- Closes the back of a lifting column, where a steel yoke plate slides up and down behind it.
- Datum: the column's rear wall, its middle, and heights above the floor.
- Yoke plate: 348 mm wide, outer face 52 mm from the wall. Its top moves between 1,025 and 2,245 mm.
- Below, a cross tube on the yoke stands further out. Its top rises to 1,918 mm, and fingers need 25 mm there and beside the plate.
- Four M4 posts stand on the wall, 150 mm to each side at heights of 2,305 and 2,330 mm. They end 56 mm from it.
- A touch of 10 N on the lower edge must not make the cover rub.
- Made 120 times a year; painted, wiped clean.

The posts can only stand above the yoke's highest point, so the cover hangs from its top edge like a flap. Stiffness decides the shape.

It is laser-cut from 2 mm aluminium and folded to a shallow U, 402 mm wide with 20 mm legs, and screwed through four 4.5 mm holes. From the lower posts to the free edge is 360 mm. With the legs, the section has about 8,800 mm⁴, so 10 N bends it 0.3 mm; the sheet between the legs may give 2 mm more, which is to be tested. On posts of 77 mm its inside clears the yoke by 25 mm, so it doesn't rub. A flat sheet wouldn't rub either, but would bend some 8 mm and so close a third of the gap that fingers need.

The legs point toward the column. They end 7 mm further out than the sliding plate's outer face, and stand 25 mm to each side of the plate, which leaves room for fingers. The lower edge is at 1,945 mm, 27 mm above the cross tube's highest position. The upper edge, at 2,340 mm, ends just above the posts.

A finger decides the posts' length. The plate's top sinks below the lower edge, and on its way up again passes it. On posts of 56 mm it would do so at only 4 mm, 21 mm less than a finger needs, and could shear a finger that lies on the plate. The column's designer is therefore asked for posts of 77 mm, which open this gap to 25 mm; the cover must not be fitted on shorter ones. It then stands 21 mm further out and, at the end of the left arm's travel, would meet the cable of the end switch on the carriage. The carriage's designer is asked to lay that cable 20 mm nearer the carriage's end, which leaves 12 mm between them. The cover's own shape stays the same on the longer posts.

The model, in CadQuery:

```python
"""Column back cover. Its outside lies on y = 0; the yoke rises behind it. It needs posts of 77, so that the yoke passes it with a finger's gap of 25."""

import cadquery as cq

BACK_COVER = (201, 20)
BACK_COVER_Z = (1945, 2340)
BACK_COVER_SCREWS = [(y, z) for y in (-150, 150) for z in (2305, 2330)]
SHEET = 2
CLEAR = {3: 3.4, 4: 4.5, 5: 5.5, 6: 6.6, 8: 9, 10: 11, 12: 13.5, 16: 18}


def channel(half, leg, t, span):
    """A sheet folded to a U: its back's outside on the first axis, the legs along the second."""
    height = span[1] - span[0]
    outside = (
        cq.Workplane("XY", origin=(0, 0, span[0]))
        .box(2 * half, leg, height, centered=(True, False, False))
        .edges("|Z and <Y")
        .fillet(2 * t)
    )
    inside = (
        cq.Workplane("XY", origin=(0, t, span[0]))
        .box(2 * (half - t), leg, height, centered=(True, False, False))
        .edges("|Z and <Y")
        .fillet(t)
    )
    return outside.cut(inside)


screws = (
    cq.Workplane("XZ")
    .pushPoints(BACK_COVER_SCREWS)
    .circle(CLEAR[4] / 2)
    .extrude(-SHEET)
)

result = channel(*BACK_COVER, SHEET, BACK_COVER_Z).cut(screws)
```
